Two identical flat plates, laid face to face and head to tail, form the link that bends a robot thumb's tip. Design that plate.

The link joins two 2 mm pins, 35.05 mm apart, and each plate turns on one of them. It pulls with up to 103 N. When the tip is knocked, the link must lengthen or shorten by 0.5 mm against a coil spring, then go solid. The spring is 5.6 mm in outside diameter, of 1.1 mm wire, and is held at 9.5 mm length with 69 N of preload. Headed pins with a 2 mm shank are available to keep the plates together.

Stay within 4.5 mm of the line between the end pins. Two plates go into each thumb, so 1,000 a year.

One spring has to work in both directions, so each plate has the same 9.5 mm window, midway between the end pins. Whichever way the plates shift, opposite window ends squeeze the spring. A tongue 0.8 mm long at each end enters the coil and keeps it in place. It is that short so that the spring can be got in: its 4.5 working coils and two closed end coils go solid at 6.5 × 1.1 = 7.15 mm, and the tongue tips are 9.5 − 2 × 0.8 = 7.9 mm apart. Tongues of 1.8 mm would leave only 5.9 mm. With the plates shifted by 0.5 mm, the tongue that draws back is still 0.3 mm inside the coil. Each tongue is 1 mm wide at its root, so the two plates' tongues, 3 mm thick together, measure √(1² + 3²) = 3.16 mm across corners and go into the coil's bore of 5.6 − 2 × 1.1 = 3.4 mm.

Each plate holds one headed pin, pressed into a 1.98 mm hole, and has a slot for its twin's pin. The slot is 2.2 mm wide and 3.0 mm long, which gives exactly 0.5 mm each way before the pin takes the load. Pin and slot both lie 5.5 mm in from their ends, so the plate matches itself when turned over.

I cut the outline from 1.5 mm spring steel 301 by laser and ream the round holes. The eye has a wall of 0.99 mm, and 103 N there is 103/(2 × 0.99 × 1.5) = 35 MPa. The edge bulges beside the window, to keep at least 1.2 mm of steel on either side.

CAD program (FreeCAD, mm):

```python
"""Thumb link."""

import math
import FreeCAD as App
import Part
from FreeCAD import Vector

PIN = 2
TIGHT = -0.02
CLOSE = 0.02  # the running fit of the eye on its pin
PIN_SEAT = PIN + TIGHT
TIP_CRANK = (-4.4, 3.6)
TIP_LINK_THICK = 1.5
LINK_GIVE = 0.5
LINK_GUIDE = (5.5, -2.1)
SPRING_D = 5.6
SPRING_FITTED = 9.5
SPRING_TONGUE = 0.8  # short, so that the spring, solid at 7.15, passes between the tips
THUMB_TIP_AXIS = (1.5, 35)
THUMB_ANCHOR = (3.8, 4.2)


def outline(*corners):
    """A face through corners (u, v) or (u, v, corner radius)."""
    spots, ends, edges = [Vector(c[0], c[1], 0) for c in corners], [], []
    for k, (corner, p) in enumerate(zip(corners, spots)):
        a = (spots[k - 1] - p).normalize()
        b = (spots[(k + 1) % len(spots)] - p).normalize()
        radius, half = corner[2] if len(corner) > 2 else 0, a.getAngle(b) / 2
        if radius:
            reach = radius / math.tan(half)
            crown = p + (a + b).normalize() * (radius * (1 / math.sin(half) - 1))
            ends.append((p + a * reach, crown, p + b * reach))
        else:
            ends.append((p, None, p))
    for k, (start, crown, end) in enumerate(ends):
        before = ends[k - 1][2]
        if before.distanceToPoint(start) > 1e-6:
            edges.append(Part.LineSegment(before, start).toShape())
        if crown is not None:
            edges.append(Part.Arc(start, crown, end).toShape())
    return Part.Face(Part.Wire(edges))


def belt(*wheels):
    """A face inside a belt that runs anticlockwise round circles (u, v, radius); a negative radius is a hollow."""
    def touch(wheel, way):
        u, v, r = wheel
        return Vector(u + r * math.sin(way), v - r * math.cos(way), 0)

    ways, edges = [], []
    for (u0, v0, r0), (u1, v1, r1) in zip(wheels, wheels[1:] + wheels[:1]):
        ways.append(math.atan2(v1 - v0, u1 - u0) + math.asin((r0 - r1) / math.hypot(u1 - u0, v1 - v0)))
    for k, wheel in enumerate(wheels):
        start, end = touch(wheel, ways[k]), touch(wheels[(k + 1) % len(wheels)], ways[k])
        arrival = touch(wheel, ways[k - 1])
        if arrival.distanceToPoint(start) > 1e-6:
            turn = (ways[k] - ways[k - 1]) % (2 * math.pi)
            if wheel[2] < 0:
                turn -= 2 * math.pi
            edges.append(Part.Arc(arrival, touch(wheel, ways[k - 1] + turn / 2), start).toShape())
        edges.append(Part.LineSegment(start, end).toShape())
    return Part.Face(Part.Wire(edges))


THUMB_LINK = math.hypot(*(t + c - a for t, c, a in zip(THUMB_TIP_AXIS, TIP_CRANK, THUMB_ANCHOR)))
length = THUMB_LINK

(x, y), middle, half, side = LINK_GUIDE, length / 2, SPRING_FITTED / 2, SPRING_D / 2 + 0.1
end = [(half, -side), (half, -0.5), (half - SPRING_TONGUE, -0.4, 0.3), (half - SPRING_TONGUE, 0.4, 0.3), (half, 0.5), (half, side)]
up = Vector(0, 0, TIP_LINK_THICK)

plate = belt((0, 0, 2), (x - 0.5, y, 2.15), (length - x, y, 2.2), (middle + 7.3, 1.6, -1.2), (middle + 5, side + 0.25, 1), (middle - 5, side + 0.25, 1),
             (middle - 7.3, 1.6, -1.2), (4, 2.4, -2)).extrude(up)
window = outline(*end, *((-u, -v, *radius) for u, v, *radius in end)).extrude(up)
window.translate(Vector(middle, 0, 0))
slot = belt(*((x + way * (LINK_GIVE - 0.1), y, PIN / 2 + 0.1) for way in (-1, 1))).extrude(up)
eye = Part.makeCylinder((PIN + CLOSE) / 2, TIP_LINK_THICK)
seat = Part.makeCylinder(PIN_SEAT / 2, TIP_LINK_THICK, Vector(length - x, y, 0))

result = plate.cut([window, slot, eye, seat])
Part.show(result)
```
